Eight of these hold two framed solar modules down on a robot's roof, 96 a year.

Take the foot of the module's outer side face as datum. The module is 35 mm high and stands on the same flat surface that the clamp is screwed to. One M5 screw goes straight down, 17 mm out from that face; allow a millimetre or so of error in and out.

A rubber pad, 44 × 8 mm and 8 mm thick when free, goes between the clamp and the top of the module's frame. It should be squeezed by 1.5 mm. The frame's top border is 11 mm wide, and nothing may reach past it over the glass.

A gust at 100 km/h lifts with 175 N per clamp. The parts live in sun and rain.

A foot, a riser and a lip make a Z, which is one laser-cut blank with two bends. I use 3 mm 5052-H32 with 3 mm inside radii; it bends without cracking and stands the weather bare.

The lip's underside lies 41.5 mm above the roof: 35 for the module plus 6.5 for the squeezed pad. The lip ends 11 mm in from the module's face, level with the edge of the frame's border.

The foot has a slot 5.5 mm wide and 9 long, pointing at the module, which lets the M5 screw sit 2 mm off either way. The riser widens from 34 mm at the foot to 50 at the top, so that it backs the whole pad.

The weakest section is the slotted foot. There 175 N acts 24 mm from the screw, and 4,200 N mm over 43 mm³ gives 98 MPa. 5052-H32 yields at about 190.

The part in build123d (millimetres):

```python
"""Module clamp. x runs along the module's side face, y up and z outward; the origin lies on that face, 6 mm above its foot."""

import math
from collections import namedtuple
from functools import cache
from build123d import *

CLEAR = {3: 3.4, 4: 4.5, 5: 5.5, 6: 6.6, 8: 9, 10: 11}  # ISO 273 medium
MODULE_H = 35
CLAMP_T, CLAMP_FOOT_W, CLAMP_FOOT_L, CLAMP_TOP_W, CLAMP_LIP = 3, 34, 19, 50, 8
CLAMP_REACH = 17
CLAMP_SLOT = 9
PAD_GAP = 6.5
Flange = namedtuple("Flange", "start end angle face flanges", defaults=((),))  # it lies left of start to end, its face's x runs along that line
Blank = namedtuple("Blank", "t r face flanges", defaults=((),))


def outline(points, holes=(), corner=0):
    """A flat polygon with round holes (x, y, d)."""
    with BuildSketch() as sketch:
        with BuildLine():
            Polyline(*points, close=True)
        make_face()
        if corner:
            fillet(sketch.vertices(), corner)
        for x, y, d in holes:
            with Locations((x, y)):
                Circle(d / 2, mode=Mode.SUBTRACT)
    return sketch.sketch


def tab(length, reach, holes=(), corner=3):
    """A plain flange with its two free corners rounded."""
    with BuildSketch() as sketch:
        Rectangle(length, reach, align=Align.MIN)
        if corner:
            fillet(sketch.vertices().group_by(Axis.Y)[-1], corner)
        for x, y, d in holes:
            with Locations((x, y)):
                Circle(d / 2, mode=Mode.SUBTRACT)
    return sketch.sketch


def hinge_of(flange):
    (x0, y0), (x1, y1) = flange.start, flange.end
    return Pos(x0, y0) * Rot(0, 0, math.degrees(math.atan2(y1 - y0, x1 - x0)))


def bend_centre(blank, flange):
    return blank.t + blank.r if flange.angle > 0 else -blank.r


def leaf_of(blank, flange):
    """Where a flange's face lies on its parent once it is bent."""
    centre = bend_centre(blank, flange)
    return hinge_of(flange) * Pos(0, 0, centre) * Rot(flange.angle, 0, 0) * Pos(0, 0, -centre)


def fold(blank, leaf=None, place=Location()):
    """A sheet-metal base face, and each of its flanges behind a round bend."""
    leaf = leaf or blank
    extrude(place * leaf.face, blank.t, dir=Plane(place).z_dir)
    for flange in leaf.flanges:
        hinge = place * hinge_of(flange)
        length = math.dist(flange.start, flange.end)
        edge = Face(Wire.make_polygon([(0, 0, 0), (length, 0, 0), (length, 0, blank.t), (0, 0, blank.t)]))
        axis = Axis((0, 0, bend_centre(blank, flange)), (math.copysign(1, flange.angle), 0, 0))
        add(hinge * Solid.revolve(edge, abs(flange.angle), axis))
        fold(blank, flange, place * leaf_of(blank, flange))


def blank_module_clamp():
    """The riser lies against the module; the foot turns out and the lip turns in."""
    t = CLAMP_T
    rise = MODULE_H + PAD_GAP - 3 * t
    riser = outline([(-CLAMP_FOOT_W / 2, 0), (CLAMP_FOOT_W / 2, 0), (CLAMP_TOP_W / 2, rise), (-CLAMP_TOP_W / 2, rise)])
    with BuildSketch() as foot:
        add(tab(CLAMP_FOOT_W, CLAMP_FOOT_L))
        with Locations((CLAMP_FOOT_W / 2, CLAMP_REACH - 2 * t)):
            SlotOverall(CLAMP_SLOT, CLEAR[5], rotation=90, mode=Mode.SUBTRACT)
    return Blank(t, t, riser, [Flange((CLAMP_FOOT_W / 2, 0), (-CLAMP_FOOT_W / 2, 0), 90, foot.sketch), Flange((-CLAMP_TOP_W / 2, rise), (CLAMP_TOP_W / 2, rise), -90, tab(CLAMP_TOP_W, CLAMP_LIP))])


@cache
def make_module_clamp():
    with BuildPart() as clamp:
        fold(blank_module_clamp())
    return clamp.part


result = make_module_clamp()
```
